Shop air enters a sheet lifter through a filter-regulator on its column, and this bracket holds it there. Measure from the column's flat face and from the top of the regulator's body.

- Regulator: body 50 mm square, hanging down, its axis 40 mm from the column's face. A threaded neck 36 mm across and 12 mm high rises from the body's top and takes a 5 mm thick ring nut, 45 mm over its corners.
- Column: two M6 holes, 36 mm apart on a level line, 32 mm above the body's top.
- Hoses leave the body on both sides, so the space there must stay free. The inlet hose plugs into a shut-off valve that ends 81 mm to the side of the regulator's axis.
- Load: 0.5 kg of fittings, and a 150 N downward tug on a hose.
- Oily workshop air; 120 a year.

An angle of 3 mm sheet covers it: one leg against the column, one shelf over the regulator. Laser cutting and a single bend suit 120 a year, and S235 bends cleanly at a 3 mm inside radius.

The shelf is 68 mm deep and 60 wide. Its 36.5 mm hole leaves nearly 12 mm of steel at each side and about 10 in front. The neck has 9 mm above the shelf, enough for the 5 mm nut. Nothing hangs below the shelf, so the hose sides stay open.

A 150 N tug acts 38.5 mm from the middle of the upright leg. That is 5.8 Nm on a 60 × 3 section, or 64 MPa. On the inlet hose it also acts 81 mm to one side and twists the shelf with 12.2 Nm: 3 × 12 150 / (60 × 3²), or 68 MPa in shear. Together they make √(64² + 3 × 68²), about 134 MPa, against the 235 MPa at which S235 yields.

The upright leg is 45 mm high, with two 6.6 mm holes at 32 mm. The nut's corners clear it by about 14 mm.

The part in CadQuery (millimetres):

```python
"""Regulator bracket."""

import cadquery as cq

REGULATOR_OUT = 40
BRACKET_W, BRACKET_OUT, BRACKET_H, BRACKET_T, BRACKET_R = 60, 68, 45, 3, 3
BRACKET_HOLES, BRACKET_HOLE_Z, REGULATOR_NECK = 36, 32, 36
CLEAR = {4: 4.5, 5: 5.5, 6: 6.6, 10: 11, 12: 13.5}

BEND = BRACKET_R + BRACKET_T

bracket = (
    cq.Workplane("XZ")
    .moveTo(0, BRACKET_H)
    .lineTo(0, BEND)
    .tangentArcPoint((BEND, 0), relative=False)
    .lineTo(BRACKET_OUT, 0)
    .lineTo(BRACKET_OUT, BRACKET_T)
    .lineTo(BEND, BRACKET_T)
    .tangentArcPoint((BRACKET_T, BEND), relative=False)
    .lineTo(BRACKET_T, BRACKET_H)
    .close()
    .extrude(BRACKET_W / 2, both=True)
)

neck_hole = (
    cq.Workplane("XY")
    .center(REGULATOR_OUT, 0)
    .circle((REGULATOR_NECK + 0.5) / 2)
    .extrude(BRACKET_T)
)
screw_holes = (
    cq.Workplane("YZ")
    .pushPoints([(s * BRACKET_HOLES / 2, BRACKET_HOLE_Z) for s in (-1, 1)])
    .circle(CLEAR[6] / 2)
    .extrude(BRACKET_T)
)

result = bracket.cut(neck_hole).cut(screw_holes)
```
